This upright wall divides a liquid-handling bay in front from pumps and electronics behind. Datum: mid-width, bench level, the wall's front face; x right, z up.

- **Floor:** top at z = 6; M4 at x = -125, -55, 45, 125, 15 mm behind the face.
- **Housing, lowered over it:** edges at x = ±182.5, roof underside at 287.5; may sit 2 mm off.
- **Rear cover:** 87 mm spacers, M4, at (±139, 249).
- **Syringe drive, behind:** M4 at (80, 104), (80, 182), (126, 172). Its 22 mm finger reaches forward at x = 110, moving between z = 108.5 and 148.
- **Rotary valve, in front:** 16 mm spigot at (94, 225).
- **Pinch valves:** 16 mm heads at (142.5, 214), (164, 216.5), (-90, 148).
- **Main board, behind:** 130 × 140, centred at (-7, 190).

Small fixings, hoses and leads follow the units' hole lists. Some 4 kg hangs on it; the syringe's thrust stays within its drive. Disinfectant may splash it. Quantity: 300 yearly.

Nearly every unit hangs on this wall, so their places should come from one cutting operation. Laser-cut 304 gives that, and it bears disinfectant.

- The sheet is 2 mm thick, with 24 mm flanges bent rearward at foot and top. They stiffen the wall, and the lower one takes the floor screws in clinch nuts.
- It is 359 mm wide and ends at z = 283. That leaves 3 mm at each side and 4.5 mm under the roof while the housing comes down.
- Units behind stand on pressed-in studs and standoffs, in holes of 3 to 4.2 mm, so their nuts and screws are all reached from the rear.
- The finger's slot is 26 × 46 mm: 2 mm free at each side, 1.5 below and 5 above its travel.
- The valve's hole is 17 mm, 1 mm over the spigot, so the drive behind can locate the valve and not this sheet.

The model, in FreeCAD:

```python
"""Bulkhead. The back wall of the bays; behind it, on its studs, hang the dry cell's boards and the two wet cells' pumps and valves. Its front face lies at y = 120 here, and y runs rearward"""

import math
import FreeCAD as App
import Part
from FreeCAD import Vector

THICK_SHEET = 2
BOTTOM = 6
INNER_HALF = 179.5
CLEAR = {2.5: 2.9, 3: 3.4, 4: 4.5}  # clearance holes
CLINCH_HOLE, SMALL_CLINCH_HOLE, STANDOFF_HOLE, STUD_HOLE, SMALL_STUD_HOLE = 5.4, 4.2, 4.2, 4, 3  # hardened clinch hardware, as stainless sheet asks


def polar(radius, angle, centre=(0, 0)):
    return centre[0] + radius * math.cos(math.radians(angle)), centre[1] + radius * math.sin(math.radians(angle))


SENSOR_EARS = 19
BULKHEAD_Y, BULKHEAD_TOP, BULKHEAD_FLANGE = 120, 283, 24
BULKHEAD_SCREWS = [(x, 135) for x in (-125, -55, 45, 125)]  # x and y
STAYS = [(-139, 249), (139, 249)]
GROMMETS = [(-32, 108), (30, 108)]
GROMMET = (20, 15)
HOSE_GROMMET = (6, 3)
PARTITIONS = (-76, 61.5)
PARTITION_TABS = (107, 267)
TAB_HOLE = 12
PAN_W = 122
PAN_Z = 68
PAN_FLOOR = 78
PANS = [side * (INNER_HALF - PAN_W / 2) for side in (1, -1)]
PAN_SCREWS = [(x, (PAN_Z + PAN_FLOOR) / 2) for x in (-24, 24)]
SHOWN_SCREW = (124, 186)
LINER_SCREWS = [(165, 103), (172, 272), (-170, 190), (-68, 103), SHOWN_SCREW]
FINGER_SLOT = (97, 107, 123, 153)
VALVE_AT = (94, 225)
VALVE_SCREWS = [(88.5, 200), (99.5, 200)]
VALVE_PILOT = 16
PRESSURE_AT = (116, 229)
PRESSURE_D = 8
FEED_HOLE = (119, 249)
PINCH_VALVES = [(142.5, 214, 35), (164, 216.5, 35), (-90, 148, 90)]  # and the way that the hose runs through each
PINCH_D = 16
PINCH_EARS = 28
ELBOWS = [(152, 259, 0), (152, 244, 0), (-90, 186, 270), (-135, 178, 270)]  # and the way that the barb points
ELBOW_HOLE = 6
BAY_COUPLING = (-117, 125, 0)  # and its turn, with the latch on top at 0
COUPLING_HOLE, COUPLING_FLATS, COUPLING_PLAY = 12, 10.5, 0.2  # M12 x 1 neck with two flats
PUMPS = [(165, 54), (-165, 54)]
PUMP_EARS = [(9, 36), (-9, -36)]
WYES = [(165, 150), (-165, 122)]
LIQUID_SENSOR, CHECK_AT, CHECK_EAR = (165, 115), (-159, 165), 10
SUPPLY_AT = (7, 54)
SUPPLY_HOLES = [(43, 33), (-45, -36)]
BOARD_AT = (-7, 190)
BOARD_HOLES = [(u, v) for u in (-60, 60) for v in (-65, 0, 65)] + [(-25, -54.5), (17, -54.5), (-11, 62)]
FRAME_STUDS = [(80, 104), (80, 182), (126, 172)]


def block(gap):
    """The block that the sheet wraps, its walls moved inward by gap and its bend radii following; it is open to the rear and the sides."""
    half = INNER_HALF + gap
    front = BULKHEAD_Y + gap
    box = Part.makeBox(2 * half, BULKHEAD_FLANGE, BULKHEAD_TOP - BOTTOM - 2 * gap, Vector(-half, front, BOTTOM + gap))
    bends = [e for e in box.Edges if abs(e.CenterOfMass.x) < 1e-6 and abs(e.CenterOfMass.y - front) < 1e-6]
    return box.makeFillet(2 * THICK_SHEET - gap, bends)


def window(box, radius, y, depth):
    """A cutter with rounded corners, through the upright sheet whose face lies at y."""
    a0, b0, a1, b1 = box
    cutter = Part.makeBox(a1 - a0, 3 * depth, b1 - b0, Vector(a0, y - depth, b0))
    corners = [e for e in cutter.Edges if abs(e.CenterOfMass.y - (y + depth / 2)) < 1e-6]
    return cutter.makeFillet(radius, corners)


def facing(y):
    """The upright plane at y, with x and z as its coordinates; it faces the user."""
    return App.Placement(Vector(0, y, 0), App.Rotation(Vector(1, 0, 0), 90))


def holes(plane, depth, *groups):
    """Round holes through the sheet behind that plane; each group is (diameter, places)."""
    drills = []
    for diameter, places in groups:
        for p in places:
            drill = Part.makeCylinder(diameter / 2, 3 * depth, Vector(p[0], p[1], -2 * depth))
            drills.append(drill.transformed(plane.toMatrix()))
    return drills


def coupling_neck(length, play=0):
    """A quick coupling's threaded neck, with its two flats."""
    flats = COUPLING_FLATS + play
    neck = Part.makeCylinder((COUPLING_HOLE + play) / 2, length)
    return neck.common(Part.makeBox(flats, 2 * COUPLING_HOLE, length, Vector(-flats / 2, -COUPLING_HOLE, 0)))


def keyed_holes(plane, depth, places):
    """Double-D holes that keep the couplings from turning; each place is (a, b, turn)."""
    cuts = []
    for a, b, turn in places:
        at = App.Placement(Vector(a, b, -2 * depth), App.Rotation(Vector(0, 0, 1), turn))
        cuts.append(coupling_neck(3 * depth, COUPLING_PLAY).transformed((plane * at).toMatrix()))
    return cuts


def pair(span, angle, centre=(0, 0)):
    return [polar(way * span / 2, angle, centre) for way in (-1, 1)]


PINCH_STUDS = [p for x, z, _ in PINCH_VALVES for p in pair(PINCH_EARS, 90, (x, z))]
PUMP_STUDS = [(x - u, z + v) for x, z in PUMPS for u, v in PUMP_EARS]
LIQUID_STUDS = pair(SENSOR_EARS, 0, LIQUID_SENSOR)
SUPPLY_STUDS = [(SUPPLY_AT[0] - u, SUPPLY_AT[1] + v) for u, v in SUPPLY_HOLES]
PARTITION_STUDS = [(x - TAB_HOLE, z) for x in PARTITIONS for z in PARTITION_TABS]
CHECK_STUD = (CHECK_AT[0] + CHECK_EAR, CHECK_AT[1])
UNIT_STUDS = PINCH_STUDS + PUMP_STUDS + LIQUID_STUDS + SUPPLY_STUDS + PARTITION_STUDS + [CHECK_STUD]
PAN_FIXINGS = [(pan + x, z) for pan in PANS for x, z in PAN_SCREWS]
BOARD_POSTS = [(BOARD_AT[0] - u, BOARD_AT[1] + v) for u, v in BOARD_HOLES]
BAY_HOLES = [(PINCH_D + 0.5, PINCH_VALVES), (ELBOW_HOLE + 0.2, ELBOWS), (PRESSURE_D + 1, [PRESSURE_AT])]

bulkhead = block(0).cut(block(THICK_SHEET))
bulkhead = bulkhead.cut(window(FINGER_SLOT, 1, BULKHEAD_Y, THICK_SHEET))
bulkhead = bulkhead.cut(holes(facing(BULKHEAD_Y), THICK_SHEET, *BAY_HOLES, (GROMMET[0], GROMMETS), (CLEAR[4], STAYS), (STUD_HOLE, FRAME_STUDS), (HOSE_GROMMET[0], [FEED_HOLE]), (STANDOFF_HOLE, BOARD_POSTS),
                              (VALVE_PILOT + 1, [VALVE_AT]), (CLEAR[3], VALVE_SCREWS + PAN_FIXINGS), (SMALL_STUD_HOLE, UNIT_STUDS + WYES), (SMALL_CLINCH_HOLE, LINER_SCREWS)))
bulkhead = bulkhead.cut(keyed_holes(facing(BULKHEAD_Y), THICK_SHEET, [BAY_COUPLING]))
flange = App.Placement(Vector(0, 0, BOTTOM + THICK_SHEET), App.Rotation())
bulkhead = bulkhead.cut(holes(flange, THICK_SHEET, (CLINCH_HOLE, BULKHEAD_SCREWS)))

result = bulkhead
Part.show(result)
```
